The underside of a robot arm's base has a 108 mm opening to its wiring, which must be closed against dust and splashes yet open for service once the arm is off its table. Measured up from the sole, the closing face is 6 mm deep in a recess 131 mm across, with four M3 threads on a 120 mm circle and a foam ring, 108 to 114 mm and 1 mm thick, that lies in a step 0.7 mm deeper and needs light pressure. Nothing may reach down to the table; 200 a year are needed.

A flat disc does this job, so I cut it from 5052 sheet by laser and tumble it to take off the burr. It needs no bending and no tool.

The disc is 130 mm across, which leaves 0.5 mm all round in the recess. At 2 mm thick it is stiff enough to press a soft foam ring between screws on a 120 mm circle. The four holes are 3.4 mm, so the pattern can be a little out.

Under the 6 mm deep face, the lid and a 1.65 mm button head take up 3.65 mm. The heads therefore stay 2.35 mm above the table.

The model, in FreeCAD:

```python
"""Base lid. z = 0 is the face that lies on the base, 6 mm above the sole; z runs down toward the table."""

import FreeCAD as App
import Part
from FreeCAD import Vector

CLEAR = {2: 2.4, 2.5: 2.9, 3: 3.4, 4: 4.5, 8: 9}
LID_D = 130
LID_T = 2
LID_PCD = 120
ANCHOR_ANGLES = (45, 135, 225, 315)


def make_base_lid():
    lid = Part.makeCylinder(LID_D / 2, LID_T)
    holes = []
    for angle in ANCHOR_ANGLES:
        centre = App.Rotation(Vector(0, 0, 1), angle).multVec(Vector(LID_PCD / 2, 0, 0))
        holes.append(Part.makeCylinder(CLEAR[3] / 2, LID_T + 2, centre - Vector(0, 0, 1)))
    return lid.cut(holes)


result = make_base_lid()
Part.show(result)
```
